- The vertical ram of a cutting head. It carries a spindle in front and slides on guides behind.
- Datum: the middle of its lower end.
- Back: two rails at x = ±105 mm, from 51 to 1491 mm up. A ball nut's block bolts on with four M10 at x = ±45, 749 and 773 mm up; peak thrust 11 kN.
- Front: a spindle seat 220 mm wide, centred 226 mm up; two M8 studs of pipe clips on the middle line, 1146 and 1446 mm up.
- Plates close both ends. The rails, the nut's block and the spindle sit on pads that are welded to the walls and then milled; the pads of rails and spindle hold their threads. Each rail's pad is 40 mm wide and 18 mm thick.
- Load: 1 kN sideways at the tool, 149 mm below the datum. At full reach the guide blocks sit 741 and 1401 mm up. Aim: 0.1 mm of give.
- Dusty air. 12 a year.

Width is set by the rails, and depth pushes the spindle away from its guides. I choose a stock section of S355, 300 x 150 x 8 mm, sawn to 1496 mm. It weighs about 80 kg.

Across its width it bends only 0.025 mm under 1 kN. Front to back it bends 1,000 x 890² x 1550 / (3 x 210,000 x 26.5 x 10⁶) = 0.07 mm at full reach, so the tube alone meets the 0.1 mm aim. It holds up to about 1,360 N. A section only 100 mm deep has 10.6 x 10⁶ mm⁴ and would bend 0.18 mm, 0.08 mm too much. With the two rail pads counted in, that would still be 0.13 mm.

The back stays where the guides hold it, so the extra 50 mm of depth moves the spindle and its covers 50 mm further out. I ask this of the neighbours' designers:
- End plates: 50 mm deeper, 310 x 160 mm below and 296 x 146 mm on top.
- The rotary axis's plate under the ram: 50 mm longer behind the spindle, with its four screws into the ram 25 mm further back.
- The saddle's arm for the head's conduit loop: 50 mm longer.
- Tool rack: 50 mm further back, so that the deeper ram clears the parked tools at the table's end.
- The long axis's rear stops and switch flags: 100 mm further back, so that the spindle still reaches the rack, with bellows and cable chain to suit.

The model below lacks the end plates and the welded pads.

The nut's block is screwed on from inside: four 11 mm holes in the back wall, and opposite them four 22 mm holes in front that let in the 16 mm heads and the key. The heads lie 132 mm behind the front face, so the key needs an arm of at least 150 mm. Two M8 threads in the front wall take the pipe clips.

CAD program (CadQuery, mm):

```python
"""Ram tube."""

import cadquery as cq


def row(count, pitch, middle=0):
    return [middle + (i - (count - 1) / 2) * pitch for i in range(count)]


def grid(xs, ys):
    return [(x, y) for x in xs for y in ys]


def corners(dx, dy, x=0, y=0):
    return grid(row(2, dx, x), row(2, dy, y))


CLEAR = {3: 3.4, 4: 4.5, 5: 5.5, 6: 6.6, 8: 9, 10: 11, 12: 13.5, 16: 17.5, 20: 22, 24: 26}
NUT_Z = 1540
NUT_BLOCK_H = 50
NUT_PAD_BOLTS = corners(90, 24)
RAM_W = 300
RAM_D = 150  # at 100 the tube would bend 0.18 mm front to back
RAM_WALL = 8
RAM_Z0 = 804
RAM_Z1 = 2300
PIPE_CLAMP_ZS = (1950, 2250)


def hollow_section(w, h, wall, length):
    """A sawn box section that stands on the XY plane."""
    outside = cq.Workplane("XY").rect(w, h).extrude(length).edges("|Z").fillet(2 * wall)
    inside = (
        cq.Workplane("XY")
        .rect(w - 2 * wall, h - 2 * wall)
        .extrude(length)
        .edges("|Z")
        .fillet(wall)
    )
    return outside.cut(inside)


NUT_MID = NUT_Z + NUT_BLOCK_H / 2

back = cq.Workplane("XZ", origin=(0, RAM_D / 2, NUT_MID - RAM_Z0))
front = cq.Workplane("XZ", origin=(0, -RAM_D / 2, NUT_MID - RAM_Z0))
clamps = cq.Workplane("XZ", origin=(0, -RAM_D / 2, -RAM_Z0))

result = (
    hollow_section(RAM_W, RAM_D, RAM_WALL, RAM_Z1 - RAM_Z0)
    .copyWorkplane(back)
    .pushPoints(NUT_PAD_BOLTS)
    .circle(CLEAR[10] / 2)
    .cutBlind(RAM_WALL)
    .copyWorkplane(front)
    .pushPoints(NUT_PAD_BOLTS)
    .circle(22 / 2)
    .cutBlind(-RAM_WALL)  # lets those screws and their key in
    .copyWorkplane(clamps)
    .pushPoints(grid([0], PIPE_CLAMP_ZS))
    .circle(8 / 2)
    .cutBlind(-RAM_WALL)
)
```
